500 a year, for the wrist of a small robot. The ring carries the inner ring of the tool bearing and clamps it against the tool flange. Heights run forward from the back face of that flange, where the gear's cup is screwed on.

- Bearing: crossed roller, 50 × 66 × 8, from −1 to 7 mm. Its inner ring is 57.7 mm outside and must have no play.
- Tool flange: a 26.98 mm spigot up to 7 mm, then a shoulder 55 mm across. The shoulder has eight M3 threads, 5.8 deep, on a 35 mm circle from 22.5°.
- Gear cup: 43.6 mm across, flexing slightly, up to −1 mm; its boss is 27.2 mm across, up to 0.
- Fixed housing: a wall at −3 mm, and a 62 mm bore in front of it.

The tool tilts the bearing with up to 56 N m. Gear grease surrounds everything.

The ring works like a flanged bush: a 49.99 mm journal inside the bearing, and a lip behind it 55 mm across and 1.5 mm thick. That leaves 0.5 mm to the fixed wall. A lip so thin has to be steel, so the piece is C45, turned, drilled and blackened.

To remove play, the journal is faced after the bearing is measured, and ends 0.02 mm short of the flange's shoulder. The screws spring the ring down by that much, which clamps the bearing. Under 56 N m the worst of eight screws gains 4 × 56 / (8 × 0.035) = 800 N, which an M3 holds.

The rear is bored to 46 mm as far as height 1, so the gear's cup can flex with 1.2 mm round it. From that floor the screw heads are sunk 3 mm and lie flush. The front bore is 27 mm and centres on the flange's spigot.

The model, in build123d:

```python
"""Clamp ring."""

import math
from typing import NamedTuple
from build123d import *

LEAD = 0.5  # lead-in chamfers
PUSH = 0.02
NIP = 0.02
PITCH = {3: 0.5, 4: 0.7, 5: 0.8, 6: 1.0, 8: 1.25, 20: 1.5}  # M20 is a fine thread
CLEAR = {3: 3.4, 4: 4.5, 5: 5.5, 6: 6.6, 8: 9}
O_RING_W = 2


def ring(pcd, count, start=0, at=(0, 0)):
    """Spots on a bolt circle."""
    return [(at[0] + pcd / 2 * math.cos(t), at[1] + pcd / 2 * math.sin(t)) for t in (math.radians(start + 360 * k / count) for k in range(count))]


def polar(r, angle, at=(0, 0)):
    return ring(2 * r, 1, angle, at)[0]


CUP_DEPTH = 7.5
TOOTH_FLARE = 1.4
J6_SEAL = (55, 63, 5)
J6_BEARING = (50, 66, 8)
J6_SEAT_X = 57.5
J6_BEARING_X = 64
J6_OUT_X, CUP_ROOM, CLAMP_RING_T, CLAMP_RING_BORE, CLAMP_RING_SCREWS = J6_SEAT_X + CUP_DEPTH, 46, 1.5, 27, ring(35, 8, 22.5)


def contour(circles, grow=0):
    """The face inside an outline, larger by grow all round."""
    wheels = [(Vector(x, y), r + grow) for x, y, r in circles]
    if len(wheels) == 1:
        return Face(Wire.make_circle(wheels[0][1], Plane(wheels[0][0])))
    pairs = list(zip(wheels, wheels[1:] + wheels[:1]))
    normals = [math.atan2((b - a).Y, (b - a).X) - math.acos((ra - rb) / (b - a).length) for (a, ra), (b, rb) in pairs]
    on = lambda centre, r, t: centre + Vector(math.cos(t), math.sin(t)) * r
    edges = []
    for ((a, ra), (b, rb)), start, end in zip(pairs, normals[-1:] + normals, normals):
        sweep = (end - start) % math.tau if ra > 0 else -((start - end) % math.tau)
        edges.append(Edge.make_three_point_arc(on(a, ra, start), on(a, ra, start + sweep / 2), on(a, ra, end)))
        edges.append(Edge.make_line(on(a, ra, end), on(b, rb, end)))
    return Face(Wire(edges))


def grown(circles, by):
    return [(x, y, r + by) for x, y, r in circles]


def plane(axis, at):
    """The plane across an axis. Its own x and y are the two other coordinates: (y, z), (x, z) or (x, y)."""
    return {"X": Plane.YZ.offset(at), "Y": Plane.XZ.offset(-at), "Z": Plane.XY.offset(at)}[axis]


def point(axis, at, spot):
    return plane(axis, at).from_local_coords(tuple(spot[:2]))


def way(up):
    return point(up[1], 1, (0, 0)) * (1 if up[0] == "+" else -1)


def prism(circles, axis, start, end):
    return Solid.extrude(plane(axis, start) * contour(circles), way("+" + axis) * (end - start))


def slab(circles, levels, rounds=(), axis="Y"):
    """An outline lofted along an axis through levels (place, growth), with the edges at some places rounded (place, radius)."""
    with BuildPart() as body:
        loft([plane(axis, at) * contour(circles, grow) for at, grow in levels], ruled=True)
        for at, radius in rounds:
            fillet([e for e in body.edges() if all(abs(plane(axis, at).to_local_coords(e @ t).Z) < 1e-4 for t in (0, 0.5, 1))], radius)
    return body.part


def turned(profile, axis="Z", spot=(0, 0)):
    """A profile of (radius, place) revolved about an axis through a spot."""
    section = Face(Wire.make_polygon([point(axis, at, (spot[0] + r, spot[1])) for r, at in profile]))
    return Solid.revolve(section, 360, Axis(point(axis, 0, spot), way("+" + axis)))


class Cut(NamedTuple):
    """A machined feature, made from a face that looks up (as "+Y") and lies at a place on that axis.

    face: all above that place, inside an outline and round the islands; drill, tap, ream: holes at spots; gauge: a hole that
    is reamed to its floor; sink: a counterbore; pocket: round recesses; seat: a round recess that fits; groove: a ring for an O-ring,
    by its inner diameter; notch: a round-ended slot from each spot outward, for a screw's head; teeth: flared notches round a pulley;
    chamfer: a lead-in round the top of each island."""

    name: str
    kind: str
    up: str
    at: float
    spots: list
    d: float = 0
    depth: float = 0
    through: bool = False
    islands: tuple = ()
    lead: float = LEAD  # the chamfer at a seat's mouth

    def level(self, depth):
        return self.at - depth if self.up[0] == "+" else self.at + depth

    @property
    def drilled(self):
        """The depth of the drill's full diameter."""
        return self.depth + (0 if self.through else {"tap": 2.5 * PITCH.get(self.d, 0), "ream": 1}.get(self.kind, 0))

    def solids(self):
        axis, r, top = self.up[1], self.d / 2, -0.01
        if self.kind == "face":
            room = prism(self.spots, axis, self.at, self.level(-self.depth))
            return [room.cut(*(prism(i, axis, self.level(1), self.level(-self.depth - 1)) for i in self.islands)) if self.islands else room]
        if self.kind == "chamfer":
            low, high = self.level(self.depth), self.level(top)
            return [prism(grown(i, LEAD), axis, low, high) - slab(i, [(low, 0), (high, top - self.depth)], axis=axis) for i in self.islands]
        if self.kind == "groove":
            return [turned([(x, self.level(z)) for x, z in ((r, top), (r + O_RING_W, top), (r + O_RING_W, self.depth), (r, self.depth))], axis, spot) for spot in self.spots]
        if self.kind in ("notch", "teeth"):
            mouth = r * (TOOTH_FLARE if self.kind == "teeth" else 1)
            return [prism([(x, y, r), (*polar(1.5 * self.d, a, (x, y)), mouth)], axis, self.at, self.level(-self.depth)) for x, y, a in self.spots]
        core = (self.d - {"tap": PITCH.get(self.d), "ream": 0.2}.get(self.kind, 0)) / 2
        mouth = [(r + self.lead, top), (r + self.lead, 0), (r, self.lead)] if self.kind == "seat" else [(r, top)]
        if self.through or self.kind in ("sink", "pocket", "seat"):
            floor = [(r, self.depth + 0.01 * self.through), (0, self.depth + 0.01 * self.through)]
        else:
            floor = [(r, self.depth), *([(core, self.depth), (core, self.drilled)] if core < r else []), (0, self.drilled + 0.6 * core)]
        return [turned([(x, self.level(z)) for x, z in [(0, top), *mouth, *floor]], axis, spot) for spot in self.spots]


def machine(cuts):
    """Takes the machined features from the part that is being built."""
    for cut in cuts:
        add(cut.solids(), mode=Mode.SUBTRACT)


class Turned(NamedTuple):
    """A turned piece along z. From start, its outside and its bore are steps (diameter, up to); grooves and outside threads are (diameter, from, to)."""

    start: float
    outer: list
    inner: list
    cuts: list = ()
    grooves: list = ()
    threads: list = ()

    def side(self, steps, sign):
        """The outside (sign 1) or the bore (-1) as points (radius, z), with a lead-in on each edge that stands out."""
        points, ends = [], [self.start, *(to for _, to in steps)]
        for k, (d, to) in enumerate(steps):
            for z, inward, other in ((ends[k], 1, k - 1), (to, -1, k + 1)):
                rise = sign * (d - steps[other][0]) / 2 if 0 <= other < len(steps) else 2
                lead = min(LEAD, round(0.3 * min(rise, to - ends[k]), 1)) if d and rise > 0 else 0
                points += [(d / 2 - sign * lead, z), (d / 2, z + inward * lead)][::inward] if lead else [(d / 2, z)]
        return points

    @property
    def section(self):
        bore = self.side(self.inner, -1)
        return self.side(self.outer, 1) + [p for k, p in enumerate(bore) if p[0] or any(q[0] for q in bore[max(k - 1, 0):k + 2]) or k in (0, len(bore) - 1)][::-1]


def bolt_holes(name, up, at, spots, screw, depth):
    return Cut(name, "drill", up, at, spots, CLEAR[screw], depth, True)


J6_FRONT_X = J6_BEARING_X + J6_BEARING[2]
TOOL_SHOULDER = J6_FRONT_X - J6_OUT_X
JOURNAL_Z = J6_BEARING_X - J6_OUT_X
CLAMP_FLOOR = 1
CLAMP_RING = Turned(JOURNAL_Z - CLAMP_RING_T, [(J6_SEAL[0], JOURNAL_Z), (J6_BEARING[0] - PUSH / 2, TOOL_SHOULDER - NIP)], [(CUP_ROOM, CLAMP_FLOOR), (CLAMP_RING_BORE, TOOL_SHOULDER - NIP)],
                    [Cut("screws' heads", "pocket", "-Z", CLAMP_FLOOR, CLAMP_RING_SCREWS, 6, 3), bolt_holes("screws", "-Z", CLAMP_FLOOR + 3, CLAMP_RING_SCREWS, 3, TOOL_SHOULDER - NIP - CLAMP_FLOOR - 3)])
piece = CLAMP_RING

with BuildPart() as part:
    with BuildSketch(Plane.XZ):
        Polygon(*piece.section, align=None)
        for d, low, high in piece.grooves:
            with Locations((d / 2, low)):
                Rectangle(4, high - low, align=Align.MIN, mode=Mode.SUBTRACT)
    revolve(axis=Axis.Z)
    machine(piece.cuts)

result = part.part
```
